Users of a laboratory shaker take its heated block off by hand, by undoing four screws. Depths are from the top of the block's plastic flange.

- The flange is 3 mm thick, with a 5 mm hole.
- Below it, in a metal plate, stands a post with an M4 thread; its top is at 3.5 mm and its full thread ends at 12 mm.
- The block weighs 0.85 kg and circles with 1 mm throw at up to 1,400 rpm. The four screws hold it by friction.
- Fingers only, about 100 N mm.
- A raised wall beside the screw limits the head to a 14 mm circle.
- The flange is polycarbonate and must not be dented.
- Wiped with 70% ethanol.
- 8,000 a year.

The block pulls sideways with 0.85 x 0.001 x 146.6² = 18 N. Dry stainless steel rubs more in the thread than oiled steel, so a torque of 100 N mm on M4 gives only about 100 / (0.3 x 4) = 83 N a screw. Four of them at a friction of 0.15 hold 50 N, so finger torque is enough.

The screw is turned, threaded and knurled from bar of free-cutting stainless steel 1.4305 and left bright. Blackened free-cutting steel would not stand the wiping: blackening keeps rust off only while it is oiled, and 70% ethanol takes the oil away and leaves water. The stainless steel needs neither oil nor coating. The head is 8 mm across and 5.5 mm high, with its top edge rounded by 1 mm. At its foot a plain collar, 8.8 mm across, spreads the force over 41 mm² of flange: 2 MPa, which polycarbonate bears.

The shank is 9 mm long, so it enters the post by 5.5 mm and stays clear of the end of the thread. A relief 1.5 mm long under the head lets the threading tool run out, and a 0.5 mm chamfer at the tip helps it find the post.

The part in FreeCAD (millimetres):

```python
"""Knurled screw of stainless steel 1.4305, left bright. The head takes its knurl on the lathe."""

import FreeCAD as App
import Part
from FreeCAD import Vector

KNOB_D, KNOB_H, KNOB_EDGE_R, COLLAR_D, COLLAR_H = 8, 5.5, 1, 8.8, 0.8
KNOB_SHANK = 9
RELIEF_D = 3
RELIEF_W = 1.5


def turned(outline):
    """A round piece from its (radius, z) outline."""
    points = [Vector(r, 0, z) for r, z in outline]
    face = Part.Face(Part.makePolygon(points + points[:1]))
    return face.revolve(Vector(0, 0, 0), Vector(0, 0, -1), 360)


knob = Part.makeCylinder(KNOB_D / 2, KNOB_H)
top_edges = [e for e in knob.Edges if abs(e.CenterOfMass.z - KNOB_H) < 1e-4]
knob = knob.makeFillet(KNOB_EDGE_R, top_edges)
collar = Part.makeCylinder(COLLAR_D / 2, COLLAR_H)
shank = turned([(0, 0), (0, -KNOB_SHANK), (1.5, -KNOB_SHANK), (2, 0.5 - KNOB_SHANK), (2, -RELIEF_W), (RELIEF_D / 2, -RELIEF_W), (RELIEF_D / 2, 0)])  # M4

result = knob.fuse(collar).removeSplitter().fuse(shank).removeSplitter()
Part.show(result)
```
